The fixed part of an electromagnetic clutch, hung under the floor of an aluminium housing. It leads the coil's flux into a turning rotor and also supports a ball bearing.

From the floor's underside, on the shaft axis:
- Floor: 3 mm thick, 30 mm bore; 3.4 mm screw holes at radius 22.25 mm, at 40°, 160° and 280°.
- Bearing: 30 mm outside, underside 2 mm up in that bore. It presses down with up to 660 N.
- Rotor: hub 26 mm across, rim bore 64 mm, web 13.5 mm down. End play can lift it 0.4 mm.
- Coil in its insulation: radii 17.25 to 29.35 mm, 9 mm high with its potting. Its lead tube, 5.8 mm across, goes up at radius 22.25 mm, 220°.

The coil gives 255 ampere-turns of direct current. Dry; 5,000 a year.

The flux is steady, so solid iron will do and laminations aren't needed. A ring with a groove, straight walls and few levels presses well, so I sinter it. Only the three M3 holes are drilled and tapped.

The bore is 26.5 mm and the outside 63.5 mm, leaving 0.25 mm to the rotor's hub and rim. The cup hangs 12.5 mm below the floor, so its poles end 1 mm above the web, or 0.6 mm with the play taken up.

The iron should be equally loaded all round. The inner pole has 367 mm² and the outer 358 mm². A 3.5 mm back gives 376 mm² where it meets the inner pole.

A spigot 29.94 mm across and 2 mm high enters the housing's bore and carries the bearing's outer ring. At 660 N each screw takes 220 N. A 6 mm hole passes the lead tube.

The part in FreeCAD (millimetres):

```python
"""Field cup."""

import FreeCAD as App
import Part
from FreeCAD import Vector
from math import cos, radians, sin

BOTTOM = 33
B6200 = (10, 30, 9, 16.4)
SHAFT_BEARING_Z = 35
ROTOR_HUB_R = 13
ROTOR_BORE_R = 32
RADIAL_GAP = 0.25
FIELD_H, FIELD_BACK, WINDOW_R, FIELD_R = 12.5, 3.5, (17.1, 29.9), 22.25  # the poles end clear of the rotor's web, with all end play taken up
FIELD_SCREWS, LEAD_ANGLE = (40, 160, 280), 220


def polar(radius, angle):
    return radius * cos(radians(angle)), radius * sin(radians(angle))


def turned(*points):
    """The (radius, z) section revolved about z."""
    section = [Vector(r, 0, z) for r, z in points]
    face = Part.Face(Part.makePolygon(section + section[:1]))
    return face.revolve(Vector(0, 0, 0), Vector(0, 0, 1), 360)


def field_cup_blank():
    """z = 0 on its back, which lies under the housing's floor; the spigot carries the bearing."""
    bore, rim, spigot = ROTOR_HUB_R + RADIAL_GAP, ROTOR_BORE_R - RADIAL_GAP, B6200[1] / 2 - 0.03
    top = SHAFT_BEARING_Z - BOTTOM
    return turned((bore, top), (spigot, top), (spigot, 0), (rim, 0), (rim, -FIELD_H), (WINDOW_R[1], -FIELD_H), (WINDOW_R[1], -FIELD_BACK),
                  (WINDOW_R[0], -FIELD_BACK), (WINDOW_R[0], -FIELD_H), (bore, -FIELD_H))


def hole(radius, angle):
    x, y = polar(FIELD_R, angle)
    return Part.makeCylinder(radius, 2 * FIELD_H, Vector(x, y, -FIELD_H))


cup = field_cup_blank()
for a in FIELD_SCREWS:
    cup = cup.cut(hole(1.5, a))
cup = cup.cut(hole(3, LEAD_ANGLE))

result = cup
Part.show(result)
```
